Inside a rover's wheel, a gearmotor slides into a fixed tubular housing. This part fastens it there.

- Datum: the housing's end face, flush with the gearhead's face.
- The gearhead has a pilot 16 mm across and 1 mm high, and four M3 threads on a 26 mm circle.
- The housing's end is a ring from 32 to 40 mm across, with eight M2 threads on a 36 mm circle.
- A ball bearing's inner ring, 40 mm bore and 44.2 outside, ends at the datum and must be kept from sliding off.
- A boss 15 mm across turns with the output shaft and begins 1.5 mm above the datum. Above 4.1 mm, a disc turns over the whole area. A turning bore 49 mm across surrounds it all.
- Torque is 9 N m at the peak, either way.
- Twelve are needed a year.

Only 4.1 mm is free under the turning disc, so the plate is 3.5 mm thick and no screw may stand proud. The four M3 screws are countersunk. The eight M2 cap screws sit in pockets 2 mm deep, which leaves 1.5 mm under their heads.

At 9 N m the gearhead's screws carry 9 / 0.013 / 4 = 173 N each, and the housing's 9 / 0.018 / 8 = 63 N each. The pockets leave little metal, so I use 7075.

One bore of 16.04 mm does two jobs: it centres the plate on the gearhead's pilot and lets the 15 mm boss turn inside it with half a millimetre round it. The outside is 44 mm. That covers the bearing's inner ring but not its turning parts, and stays 2.5 mm clear of the bore around.

The ring is turned and bored in one chucking, so bore and outside run true, and the holes follow on the mill.

The part in build123d (millimetres):

```python
"""Motor plate."""

from math import cos, radians, sin
from build123d import *

def sind(angle):
    return sin(radians(angle))


def cosd(angle):
    return cos(radians(angle))


CLEAR = {2: 2.4, 2.5: 2.9, 3: 3.4, 4: 4.5, 5: 5.5, 6: 6.6}  # ISO 273
SUNK_HEAD = (6.72, 1.86, 2)  # ISO 10642 M3
LEAD = 0.4  # chamfer of the upper outside edge
SLIP = 0.04  # play of a spigot in its bore
GEAR_PILOT = 16
GEAR_SCREW_R = 13
MOTOR_PLATE_D, MOTOR_PLATE_T, MOTOR_PLATE_SCREW_R = 44, 3.5, 18


def ring(radius, angles, z=0):
    return [Pos(radius * cosd(angle), radius * sind(angle), z) for angle in angles]


EIGHT = [22.5 + 45 * k for k in range(8)]
DOWN = (Align.CENTER, Align.CENTER, Align.MAX)


def outline(*points, radius=0):
    with BuildSketch() as sketch:
        Polygon(*points, align=None)
        if radius:
            fillet(sketch.vertices(), radius)
    return sketch.sketch


def turned(*points, mode=Mode.ADD):
    """Revolves an outline of (diameter, z) points about z."""
    revolve(Plane.XZ * outline(*((d / 2, z) for d, z in points)), Axis.Z, mode=mode)


def hole(places, d, depth):
    with Locations(*places):
        Cylinder(d / 2, depth, align=DOWN, mode=Mode.SUBTRACT)


with BuildPart() as plate:
    turned((GEAR_PILOT + SLIP, 0), (MOTOR_PLATE_D, 0), (MOTOR_PLATE_D, MOTOR_PLATE_T - LEAD), (MOTOR_PLATE_D - 2 * LEAD, MOTOR_PLATE_T), (GEAR_PILOT + SLIP, MOTOR_PLATE_T))
    with Locations(*ring(GEAR_SCREW_R, range(0, 360, 90), MOTOR_PLATE_T)):
        CounterSinkHole(CLEAR[3] / 2, SUNK_HEAD[0] / 2, MOTOR_PLATE_T, 90)
    hole(ring(MOTOR_PLATE_SCREW_R, EIGHT, MOTOR_PLATE_T), 4.2, 2)
    hole(ring(MOTOR_PLATE_SCREW_R, EIGHT, MOTOR_PLATE_T), CLEAR[2], MOTOR_PLATE_T)

result = plate.part
```
